When a breaker pole trips, its handle has to leave "on" by itself, so that the user can see the trip. A spring beside the handle does this.

- Datum: the handle's pivot; X toward the load end, Y toward the user, angles counter-clockwise. The handle stands at +18° when on and reaches -20° at reset.
- The spring sits round a 4 mm stub, in a gap 3.8 mm long beside the handle.
- It bears on a fixed wall at X = -5.65, which ends at Y = 4.5, and on a peg in the handle, 2.4 mm thick and 2 mm long. With the handle on, the peg stands at X = 0.1, Y = -6.2 and is to be pushed toward -X.
- It is fitted wound by 40° with the handle at 0°, so by 58° at on.
- The latched mechanism holds the handle on with about 200 N·mm. The spring stays under a quarter of that, yet still pushes at -20°.
- Room: to X = 6.5 and Y = -11.
- Closed case, rooms up to 40 °C; 60,000 a year.

The torque has a ceiling and a floor, and a small torsion spring round the stub meets both. I wind it from 0.7 mm spring wire at 6 mm mean diameter, with 3.05 turns when the handle is on. Its rate is 206,000 x 0.7⁴ / (10.8 x 6 x 3.05) = 250 N·mm a turn. Wound by 58° it gives 40 N·mm, a fifth of what holds the handle. At reset, 20° are left, or 14 N·mm.

The wire then bends at 32 x 40 / (π x 0.7³) = 1,200 N/mm², which calls for hard spring wire.

Winding tightens the coil, so its bore of 5.3 mm leaves 0.65 mm a side round the stub. A pitch of 0.8 mm keeps the turns 0.1 mm apart, and the coil takes 3.1 of the 3.8 mm.

Both legs are straight and 5.5 mm long. One ends on the wall at Y = 3.3, short of the wall's end; the other reaches 1.3 mm past the peg's centre, so it can't slip off.

The model, in CadQuery:

```python
"""Handle spring on."""

import cadquery as cq

HANDLE_THROW = 18
TORSION_R, TORSION_WIRE, TORSION_TURNS, TORSION_PITCH, TORSION_LEG = 3, 0.7, 3, 0.8, 5.5  # the handle spring


def make_handle_spring(handle):
    """Sits round the handle's stub. It is weaker than the latched toggle, but turns a tripped pole's handle toward the middle.

    Drawn as wound in place, but with its coil starting on +X; in the pole it stands 210 degrees further counter-clockwise about the pivot.
    """
    turns = TORSION_TURNS + handle / 360
    coil = cq.Wire.makeHelix(TORSION_PITCH, turns * TORSION_PITCH, TORSION_R).Edges()[0]
    start, end = coil.startPoint(), coil.endPoint()
    start_dir, end_dir = coil.tangentAt(0), coil.tangentAt(1)
    leg_end = start - start_dir * TORSION_LEG
    path = cq.Wire.assembleEdges([
        cq.Edge.makeLine(leg_end, start),
        coil,
        cq.Edge.makeLine(end, end + end_dir * TORSION_LEG),
    ])
    return (
        cq.Workplane(cq.Plane(origin=leg_end, normal=start_dir))
        .circle(TORSION_WIRE / 2)
        .sweep(path, transition="transformed")
    )


result = make_handle_spring(HANDLE_THROW)
```
